We need a seal between a gearbox housing and the iron adaptor that carries its motor. Both faces are machined flat. The joint sets no bearing play, and the motor's shaft can slide in its socket, so a tenth of a millimetre either way does no harm. Allow 0.5 mm between the faces.

All sizes are about the input axis, which is horizontal. The housing's bore is 62 mm and the adaptor's spigot 61.96 mm. The housing's face is flat over 104 mm square, with corners of 12 mm radius; the adaptor's seat is round, 116.5 mm across. Four 3/8 in screws on a 101.6 mm circle, at 45°, are tightened to 47 N m. The motor's weight adds at most 0.6 kN to one screw.

Gear oil stands to 20 mm below the axis, at up to 95 °C and 0.1 bar. Yearly number: 1,500.

Since nothing depends on the exact thickness here, a soft sheet is the right choice: it beds into the turning marks of both faces. I take oil-proof gasket paper, 0.5 mm thick to fill the gap allowed, and cut it on a steel-rule die.

The oil covers the lowest 11 mm of the 62 mm bore, so the joint has to hold liquid as well as mist. A screw pulls about 47 / (0.2 × 0.0095) = 25 kN, far more than the 0.6 kN from the motor, so the faces stay closed on the paper.

The sheet is 102 mm square with 15 mm corners, which keeps it on the housing's flat face. Its corners reach past the adaptor's round seat, but the paper round every screw hole is clamped. The 62.5 mm bore passes the spigot with about 0.3 mm a side. Between bore and screw holes, 14 mm of paper remains as the seal. The holes are 10.5 mm, 0.5 mm a side over the screws.

The part in FreeCAD (millimetres):

```python
"""End gasket, drawn lying flat: the input axis is Z, and the housing's face is at z = 0."""

import math

import FreeCAD as App
import Part
from FreeCAD import Vector

INCH = 25.4
SCREW_CLEAR = 10.5
THICK_LEAF, THIN_LEAF = 0.2, 0.05
PACK = (THICK_LEAF, THIN_LEAF, THIN_LEAF, THICK_LEAF)
GASKET_T = sum(PACK)  # one sheet of paper, as thick as the pack of plastic leaves under the gearbox's covers
WORM_BORE_D = 62
END_CIRCLE = (4 * INCH, 4, 45)  # the adaptor's screws: diameter, screws, first angle
CAP_W = 102
CAP_R = 15


def polar_points(d, n, first):
    angles = [math.radians(first + i * 360 / n) for i in range(n)]
    return [(d / 2 * math.cos(a), d / 2 * math.sin(a)) for a in angles]


END_SCREWS = polar_points(*END_CIRCLE)


def gasket(width, corner, bore, screws, thickness):
    sheet = Part.makeBox(width, width, thickness, Vector(-width / 2, -width / 2, 0))
    upright = [e for e in sheet.Edges if e.BoundBox.ZLength > thickness / 2]
    sheet = sheet.makeFillet(corner, upright)
    holes = [Part.makeCylinder(bore / 2, thickness)]
    for x, y in screws:
        holes.append(Part.makeCylinder(SCREW_CLEAR / 2, thickness, Vector(x, y, 0)))
    return sheet.cut(holes)


END_GASKET = (CAP_W, CAP_R, WORM_BORE_D + 0.5, END_SCREWS)

result = gasket(*END_GASKET, GASKET_T)
Part.show(result)
```
